- Sits between a robot's face plate and its camera board, and aims a small laser at the floor ahead.
- Datum: midway between the tips of two posts on the back of the face, ±18 mm sideways. Screws of 2.2 mm pass through camera board and bracket into the posts.
- Camera board: its front must lie 1.7 mm behind the post tips; its top edge is 9.5 mm up.
- Lens block: 17 mm square, centred 4.5 mm below the datum, reaching forward through the plane of the tips.
- Laser: 6 mm round, 10.5 mm long, pointing 10 degrees down. Its axis crosses the plane of the tips 16.6 mm up; its tail ends 4.9 mm behind. The face guides its front end.
- Load: the laser's 1.6 g, and knocks.
- Yearly need: 20,000.

Two jobs share one pair of screws here: spacing the camera and holding the laser. The bracket is a 1.7 mm ABS plate, moulded, and its thickness is the camera's distance from the posts.

The plate is an arch over the lens block, with 0.8 mm of air at the sides and above, so that it never pushes the lens aside. The two feet carry 2.5 mm screw holes.

At the top, a saddle runs 5 mm back, passing 1.7 mm above the camera board's edge. Its bed has a radius of 3.02 mm for the 6 mm laser and slopes at the 10 degrees asked, so the angle comes from the mould and nobody has to aim. The laser is glued in.

The bed stays below the laser's axis, and its top edges climb toward the rear. It therefore opens forward and draws with the plate, without a slide.

CAD program (CadQuery, mm):

```python
"""Optics bracket, drawn where it sits in the robot: the brief's datum lies at (0, -33, 110), forward is -y and up is +z."""

import cadquery as cq

FINE_CLEAR = 2.5
LASER_Z = 125.6
LENS_Z = 105.5
HOOD_Y = -40.5
LASER_DIP = 10
LASER_D = 6
CAMERA_X = 18
CAMERA_Z = 110
BRACKET_Y = -33
BRACKET_T = 1.7


def rectangle(u, v):
    return [(u[0], v[0]), (u[1], v[0]), (u[1], v[1]), (u[0], v[1])]


def across(y):
    """The plane square to y at y, with x to the right and z up."""
    return cq.Workplane("XZ", origin=(0, y, 0))


def lofted(*outlines):
    """A straight loft between polygons."""
    return cq.Solid.makeLoft([cq.Wire.makePolygon(points, close=True) for points in outlines], True)


LASER_PLACE = cq.Location((0, HOOD_Y + 2.1, LASER_Z), (90 + LASER_DIP, 0, 0))
SADDLE = [(BRACKET_Y, 4.2, LASER_Z - 4.4, LASER_Z - 1.9), (BRACKET_Y + 5, 4.1, LASER_Z - 4.3, LASER_Z + 0.6)]  # y, half width, bottom, top


def laser_bed():
    return cq.Workplane(cq.Plane(LASER_PLACE)).circle(LASER_D / 2 + 0.02).extrude(-20)


def make_optics_bracket():
    """Spaces the camera off the face, and carries the laser in a saddle."""
    outline = [(9.3, CAMERA_Z - 3.5), (CAMERA_X + 3.3, CAMERA_Z - 3.5), (CAMERA_X + 3.3, CAMERA_Z + 3), (8, LASER_Z - 3.8)]
    saddle = lofted(*([(x, y, z) for x, z in rectangle((-half, half), (low, high))] for y, half, low, high in SADDLE))
    return (
        across(BRACKET_Y)
        .polyline([*outline, *[(-x, z) for x, z in outline[::-1]], (-9.3, LENS_Z + 9.3), (9.3, LENS_Z + 9.3)])
        .close()
        .pushPoints([(CAMERA_X, CAMERA_Z), (-CAMERA_X, CAMERA_Z)])
        .circle(FINE_CLEAR / 2)
        .extrude(-BRACKET_T)
        .union(cq.Workplane(obj=saddle))
        .cut(laser_bed())
    )


result = make_optics_bracket()
```
